- Passes the level from one link to the next at a robot's elbow. It swings on the elbow shaft and always keeps the same attitude.
- Datum: the shaft's axis, x forward, y up; and the face under the hub's cap, from which depths run toward the forearm.
- Hub: two taper bearings of 90 mm outside diameter, back to back, 3 to 59 mm deep; an 80 x 8 mm seal at 61 mm; a cap of 128 mm with six M6 on 110 mm.
- Link pins at (180, 120) and (-185, 130): shank 50 mm, flange 114 mm seated at 69 mm depth, four M8 on 66 mm.
- Link eyes on these pins: up to 59 mm radius, from 22 mm outside the datum face to 44 mm deep, their middle at 7 mm.
- The front link swings from 100° below to 20° above horizontal; the rear one leads down to the base, swings from 5° below horizontal backward to 52° below it forward, and is bowed to clear the hub.
- The forearm passes at 80 mm depth.
- Loads: 5.3 kN front, 4.1 kN rear, either way. Stiffness sets how level the tool stays.
- 60 a year.

Stiffness matters more than strength, because any twist of a lug tips the tool. The links pull at 7 mm depth while the lugs lie around 58 mm, so 5.3 kN twists the front lug with about 270 N m.

A flat plate would give way to that. I add a frame 46 mm deep on the links' side, between the two eyes and as near to them as their swing allows. On the other side a pocket leaves a 9 mm web, so the metal stays at the edges.

Ductile iron is more than twice as stiff as aluminium, and sand casting gives frame, hub and lugs in one piece without cores. The hub is bored from both sides. The lugs are bored 50 mm from the forearm's side, with a shallow seat for each pin's flange and 22 mm of iron behind it for the M8 threads. Four 8 mm holes in the web hold it for machining.

The part in build123d (millimetres):

```python
"""Triangle. x and y are the brief's; z rises toward the forearm, and the datum face under the cap lies at z = -147, so depth is z + 147."""

import functools
import math
from collections import namedtuple
from build123d import *

LEVEL_FRONT, LEVEL_REAR = (180, 120), (-185, 130)  # the link pins, from the elbow shaft's axis
DRAFT = 1.5
STOCK = 3
UP, DOWN = (0, 0, 1), (0, 0, -1)
PITCH = {3: 0.5, 4: 0.7, 5: 0.8, 6: 1, 8: 1.25, 10: 1.5, 12: 1.75, 16: 2, 20: 2.5}
TOOLING = 8  # holes by which a casting is screwed to the machine's table
Holes = namedtuple("Holes", "at way d depth tap sink pitch ream", defaults=(0, 0, 0, False))  # mouths, drilling direction; tap: length of thread
Seat = namedtuple("Seat", "at way d depth raw lead fine", defaults=(0, 0, False))  # a milled round; raw: the hole that is there before; lead: chamfer; fine: a fit without one


def polar(r, angle, at=(0, 0)):
    return at[0] + r * math.cos(math.radians(angle)), at[1] + r * math.sin(math.radians(angle))


def on(z, *points):
    return tuple((x, y, z) for x, y in points)


def circle_of(count, pcd, z, start=0, at=(0, 0)):
    return on(z, *(polar(pcd / 2, start + 360 * k / count, at) for k in range(count)))


def tapped(at, way, d, length, through=False, pitch=0):
    return Holes(at, way, d, length + (0 if through else 3 * (pitch or PITCH[d])), length, 0, pitch)


def first_drill(holes):
    if holes.ream:
        return round(holes.d) - (0.2 if holes.d <= 13 else 0.5)
    return round(holes.d - (holes.pitch or PITCH[holes.d]) + 0.001, 1) if holes.tap else holes.d


def spun(points):
    return Solid.revolve(Face(Wire.make_polygon([(r, 0, z) for r, z in dict.fromkeys(points)])), 360, Axis.Z)


def facing(point, way):
    """A place whose z looks out of a hole that was drilled along way."""
    return Plane(point, z_dir=-Vector(way)).location


def drill(*rows):
    for h in rows:
        r, core, sized = h.d / 2, first_drill(h) / 2, h.tap or h.depth - 0.5 * h.ream
        mouth = [(h.sink / 2, 1), (h.sink / 2, 0), (r, r - h.sink / 2)] if h.sink else [(r, 1)]
        bit = spun([(0, 1), *mouth, (r, -sized), (core, -sized), (core, -h.depth), (0, -h.depth - 0.6 * core)])
        add([facing(p, h.way) * bit for p in h.at], mode=Mode.SUBTRACT)


def bore(*seats):
    for s in seats:
        r = s.d / 2
        mouth = [(r + s.lead, 0), (r, -s.lead)] if s.lead else [(r, 0)]
        add([facing(p, s.way) * spun([(0, 0), *mouth, (r, -s.depth), (0, -s.depth)]) for p in s.at], mode=Mode.SUBTRACT)


def rounded(*corners):
    """The circles (x, y, radius) that round a polygon's corners (x, y, radius), counter-clockwise; a hollow corner's radius comes out negative."""
    points, circles = [Vector(x, y) for x, y, _ in corners], []
    ways = [(points[(k + 1) % len(points)] - p) for k, p in enumerate(points)]
    turns = [math.atan2(a.cross(b).Z, a.dot(b)) for a, b in zip([ways[-1], *ways], ways)]
    legs = [c[2] * math.tan(abs(t) / 2) for c, t in zip(corners, turns)]
    room = [min(1, 0.97 * w.length / (legs[k] + legs[(k + 1) % len(legs)])) for k, w in enumerate(ways)]
    for k, (p, w, t) in enumerate(zip(points, ways, turns)):
        fit, w = min(room[k - 1], room[k]), w.normalized()
        r = math.copysign(corners[k][2] * fit, t)
        centre = p + w * legs[k] * fit + Vector(-w.Y, w.X) * r
        circles.append((centre.X, centre.Y, r))
    return circles


def wraps(circles):
    """A belt laid counter-clockwise round circles (x, y, radius), past those of negative radius on their other side: each circle, the angle at which it leaves it, its wrap, and the next."""
    pairs = list(zip(circles, [*circles[1:], circles[0]]))
    out = [math.degrees(math.atan2(b[1] - a[1], b[0] - a[0]) - math.acos((a[2] - b[2]) / math.dist(a[:2], b[:2]))) for a, b in pairs]
    return [(a, out[k], (out[k] - out[k - 1]) % 360 - 360 * (a[2] < 0), b) for k, (a, b) in enumerate(pairs)]


def outline(circles, z=0):
    """The face inside such a belt."""
    if len(circles) == 1:
        return Face(Wire.make_circle(circles[0][2], Plane((*circles[0][:2], z))))
    edges = []
    for a, leaves, sweep, b in wraps(circles):
        edges.append(Edge.make_three_point_arc(*on(z, *(polar(a[2], leaves - sweep * f, a) for f in (1, 0.5, 0)))))
        edges.append(Edge.make_line(*on(z, polar(a[2], leaves, a), polar(b[2], leaves, b))))
    return Face(Wire(edges))


def slab(circles, z0, z1, edge=0, draft=DRAFT):
    """The outline at z0, drawn with draft to z1, where its edge is rounded."""
    face = outline(circles, z0)
    solid = Solid.extrude_taper(face if face.normal_at().Z * (z1 - z0) > 0 else -face, (0, 0, z1 - z0), draft)
    return solid.fillet(edge, solid.faces().sort_by(Axis.Z)[-1 if z1 > z0 else 0].edges()) if edge else solid


def cored(at, d, near, far, waist=0):
    """A cast hole, d at its waist and wider toward both faces."""
    flare = math.tan(math.radians(2))
    return Pos(*at) * spun([(0, far - 1), (d / 2 + (waist - far) * flare, far - 1), (d / 2, waist), (d / 2 + (near - waist) * flare, near + 1), (0, near + 1)])


Bearing = namedtuple("Bearing", "name bore outside width cone cup angle lean rollers abutment grams")  # abutment: the largest shoulder that clears the cage at the cone's small end
Kit = namedtuple("Kit", "bearing seal cover pcd screws screw")  # seal: shaft, bore, width; cover: diameter, with its screws
LINK_KIT = Kit(Bearing("32008", 40, 68, 19, 19, 14.5, 13.9, 12.4, 22, 46, (89, 181)), (50, 62, 7), 104, 86, 4, 6)
WRIST_KIT = Kit(Bearing("30210", 50, 90, 21.75, 20, 17, 15.6, 13.7, 19, 57, (190, 350)), (60, 80, 8), 128, 110, 6, 6)
SPIGOT = 3
CAGE_ROOM, CUP_SHOULDER, LIP = 4, 2.5, 3  # past a cup's back; width of the shoulder at its front; gap round the shaft and thickness of the lip behind a seal
RING_GRIP = 0.03  # the cups are pressed in
Pivot = namedtuple("Pivot", "kit far face stack near back_to_back", defaults=(False,))  # z of the raw far side and of the machined face; length over both bearings; z of the near side
HUB = Pivot(WRIST_KIT, -150, -147, 56, -75, True)


def stack_ends(pivot, inward=0):
    """z of the pair's far and near end."""
    return pivot.face + SPIGOT + inward, pivot.face + SPIGOT + pivot.stack - inward


def cup_faces(pivot):
    return stack_ends(pivot, pivot.kit.bearing.width - pivot.kit.bearing.cup if pivot.back_to_back else 0)


def seal_backs(pivot):
    return stack_ends(pivot, -2 if pivot.back_to_back else -CAGE_ROOM)


def bore_steps(pivot):
    """Diameter and end of each step of the bore: cups, room for the cage, seal, lip."""
    (shaft, seal_d, width), outside, back = pivot.kit.seal, pivot.kit.bearing.outside, seal_backs(pivot)[1]
    return [(outside - RING_GRIP, cup_faces(pivot)[1]), *[(outside - 2 * CUP_SHOULDER, back)] * pivot.back_to_back, (seal_d, back + width), (shaft + 2 * LIP, max(pivot.near + 0.5, back + width + LIP))]


def raw_bore(pivot):
    return bore_steps(pivot)[-1][0] - 2 * STOCK - 2 * math.ceil((pivot.near - pivot.far) / 50)


def housing_core(pivot, at, waist=0):
    return cored(at, raw_bore(pivot), pivot.near, pivot.far, waist)


def cover_seat(pivot, raw, *at):
    return Seat(on(pivot.far, *at), UP, pivot.kit.cover + 2, pivot.face - pivot.far, raw)


def housing_seats(pivot, *at):
    steps, raw = bore_steps(pivot), raw_bore(pivot)
    starts = [pivot.face, *(end for _, end in steps)]
    seats = [Seat(on(z, *at), UP, d, end - z, raw, 1 if z == pivot.face else 0, d == pivot.kit.seal[1]) for z, (d, end) in zip(starts, steps[:-1])]
    return [cover_seat(pivot, raw, *at), *seats, Seat(on(pivot.near, *at), DOWN, steps[-1][0], pivot.near - starts[-2] + 0.5, raw)]


def cover_circle(kit, z, at=(0, 0)):
    return circle_of(kit.screws, kit.pcd, z, 180 / kit.screws, at)


def housing_holes(pivot, *at):
    return [tapped(cover_circle(pivot.kit, pivot.face, p), UP, pivot.kit.screw, 18) for p in at]


LINK_FLANGE, LINK_PCD, LUG_FACE, LUG_BACK = 114, 66, -78, -100
TRIANGLE_SIDE = [(0, 0, 73), (*LEVEL_FRONT, 60), (10, 1178, -1000), (*LEVEL_REAR, 60)]
TRIANGLE_POCKET = rounded((0, 84, 90), (100, 42, 10), (112, 150, 10), (0, 143, 900), (-116, 155, 10), (-102, 50, 10))
TRIANGLE_WEB = 9
TRIANGLE_FRAME = rounded((-56, 22, 10), (70, 22, 10), (112, 124, 60), (133, 176, 5), (10, 171, 700), (-140, 185, 5), (-118, 140, 40), (-120, 104, 10))
TRIANGLE_FRAME_POCKET, FRAME_FAR = rounded((0, 84, 90), (68, 62, 10), (102, 155, 10), (0, 153, 700), (-102, 163, 10), (-98, 112, 10), (-56, 66, 10)), -146
LUG_PINS = [LEVEL_FRONT, LEVEL_REAR]
TRIANGLE_NEAR_SEATS = [Seat(on(HUB.near, *LUG_PINS), DOWN, LINK_FLANGE + 2, HUB.near - LUG_FACE, 42), Seat(on(LUG_FACE, *LUG_PINS), DOWN, LINK_KIT.seal[0], LUG_FACE - LUG_BACK + 0.5, 42, 1)]
TRIANGLE_FAR_SEATS = housing_seats(HUB, (0, 0))
TRIANGLE_TOOLING = [Holes(on(LUG_BACK + TRIANGLE_WEB, (-80, 132), (-58, 96), (60, 90), (76, 128)), DOWN, TOOLING, 11)]
TRIANGLE_HOLES = [*housing_holes(HUB, (0, 0)), *(tapped(circle_of(4, LINK_PCD, LUG_FACE, 0, p), DOWN, 8, 25, True) for p in LUG_PINS)]


@functools.cache
def triangle_casting():
    with BuildPart() as triangle:
        add(slab(TRIANGLE_SIDE, LUG_BACK, HUB.near, 2))
        add([slab([(0, 0, 71)], LUG_BACK, HUB.far, 3), slab(TRIANGLE_FRAME, LUG_BACK, FRAME_FAR, 2)])
        add(slab(TRIANGLE_FRAME_POCKET, FRAME_FAR - 1, LUG_BACK, 4, 2), mode=Mode.SUBTRACT)
        add(slab(TRIANGLE_POCKET, HUB.near + 1, LUG_BACK + TRIANGLE_WEB, 4, 2), mode=Mode.SUBTRACT)
        add([housing_core(HUB, (0, 0), LUG_BACK), *(slab([(*p, 22)], HUB.near + 1, LUG_BACK - 1, 0, 2) for p in LUG_PINS)], mode=Mode.SUBTRACT)
    return triangle.part


with BuildPart() as triangle:
    add(triangle_casting())
    bore(*TRIANGLE_NEAR_SEATS, *TRIANGLE_FAR_SEATS)
    drill(*TRIANGLE_TOOLING, *TRIANGLE_HOLES)

result = triangle.part
```
